- A charging plug slides out through the tail of an outdoor robot. This part closes the body round it and keeps rain out.
- Datum: centre of the body's opening, on its outer face, mm. The opening is 184 × 106, corners 12. As it warms, the body moves up to 3 outward, 1.7 down and 1 sideways.
- The plug is 74 × 46, centred 2 higher. It slides in a metal block whose flat face lies 16 inside and ends level with the plug's top. That block has M4 threads at (±56, 15) and (±56, -37).
- A rubber wiper, 86 × 58 × 2, must be held against the block, round the plug.
- A foam strip, 6 thick, seals between this part and the opening, squeezed to 4.
- A guard 21 outside can move in by 6.
- Sun and rain, skin to 60 °C. 150 a year.

The plug belongs to the frame and the body moves, so I screw this part to the plug's block and let the body slide round it. At 150 a year I print it in ASA, which stands sun and 60 °C.

The box is 176 × 98, which leaves 4 all round for the squeezed foam. When the body has moved, the gap is 5.7 at most, which 6 mm foam still just fills. A flange, 192 × 114, covers the gap and then still overlaps by 2. At 2 clear of the body, the last millimetre of outward movement would press on it, so it lies 3.5 clear, which leaves 0.5. The flange stands out 4.7, still 10 short of the guard when that has moved in. The fit is to be tested in heat.

The inside is a dish with a 6 mm floor for the four screws. Its walls widen outward, so the lower one slopes and rain runs out. The plug's hole is 75.5 × 47.5, which leaves 0.75 a side so that only the rubber touches. The wiper is glued into a 2 mm rebate in the back. The block backs it at the sides and below, but not above the plug, where only the glue keeps the returning plug from dragging it in. It prints on that back, with support under the flange and under the rebate's ledge, which overhangs by 5.5 and is cleaned before the wiper goes in.

The model, in build123d:

```python
"""Tail recess. Screwed to the plug guide; the shell slides on a foam strip round it."""

import math
from build123d import *

def pairs(*spots):
    return [(side * x, y) for x, y in spots for side in SIDES]


SIDES = (-1, 1)  # left, right
CLEAR = {2.5: 2.9, 3: 3.4, 4: 4.5, 5: 5.5, 6: 6.6, 8: 9.0}
TAIL_Y = -524
RECESS_LIFT = 3.5  # the shell moves out by up to 3 under the flange
RECESS, RECESS_Z, RECESS_SCREWS = (176, 98), 269, pairs((56, 232), (56, 284))
PLUG_Z = 271
CARRIER = (74, 160, 46)
PLUG_GUIDE = (130, 60)
PLUG_GUIDE_Y = -478
PLUG_WIPER = (86, 58, 2)
STAND = (Align.CENTER, Align.CENTER, Align.MIN)
CUT = Mode.SUBTRACT


def outline(points, inset=0):
    """A face through corners (x, y) or (x, y, radius), drawn in by inset."""
    sense = math.copysign(1, sum(a[0] * b[1] - a[1] * b[0] for a, b in zip(points, points[1:] + points[:1])))
    corners = []
    for a, b, c in zip(points[-1:] + points[:-1], points, points[1:] + points[:1]):
        u, v = ((Vector(q[:2]) - Vector(p[:2])).normalized() for p, q in ((a, b), (b, c)))
        shift = Vector(-u.Y - v.Y, u.X + v.X) * (sense * inset / (1 + u.dot(v)))
        corners.append((Vector(b[:2]) + shift, b[2] - inset * sense * math.copysign(1, u.cross(v).Z) if len(b) > 2 else 0))
    face = Face(Wire.make_polygon([p for p, _ in corners]))
    for point, radius in corners:
        if radius > 0:
            face = face.fillet_2d(radius, [face.vertices().sort_by_distance(point)[0]])
    return face if face.normal_at().Z > 0 else -face


def oblong(w, h, r=0, at=(0, 0)):
    return outline([(at[0] + i * w / 2, at[1] + j * h / 2, r) for i, j in ((-1, -1), (1, -1), (1, 1), (-1, 1))])


def level(z, up=1):
    return Plane((0, 0, z), (up, 0, 0), (0, 0, up))


def on(plane, spots=((0, 0),)):
    return [Location(plane) * Pos(*spot) for spot in spots]


def prism(sketch, z0, z1, plane=Plane.XY, mode=Mode.ADD):
    return extrude(plane.offset(z0) * sketch, amount=z1 - z0, dir=plane.z_dir, mode=mode)


def rod(d, z0, z1, plane=Plane.XY, spots=((0, 0),), mode=Mode.ADD):
    with Locations(*on(plane.offset(z0), spots)):
        Cylinder(d / 2, z1 - z0, align=STAND, mode=mode)


def drill(plane, spots, d, depth):
    rod(d, -depth, 0, plane, spots, CUT)


w, h = RECESS
depth, rim = PLUG_GUIDE_Y - PLUG_GUIDE[1] / 2 - TAIL_Y, RECESS_LIFT + 1.2
with BuildPart() as recess:
    prism(oblong(w + 16, h + 16, 14), RECESS_LIFT, rim)
    prism(oblong(w, h, 8), -depth, RECESS_LIFT)
    loft([level(rim) * oblong(w - 4, h - 4, 7), level(-10) * oblong(w - 14, h - 10, 5)], mode=CUT)
    prism(oblong(CARRIER[0] + 1.5, CARRIER[2] + 1.5, 1, (0, PLUG_Z - RECESS_Z)), -depth, 0, mode=CUT)
    prism(oblong(PLUG_WIPER[0] + 0.4, PLUG_WIPER[1] + 0.4, 3, (0, PLUG_Z - RECESS_Z)), -depth, PLUG_WIPER[2] - depth, mode=CUT)
    drill(level(-10), [(x, z - RECESS_Z) for x, z in RECESS_SCREWS], CLEAR[4], depth)

result = recess.part
```
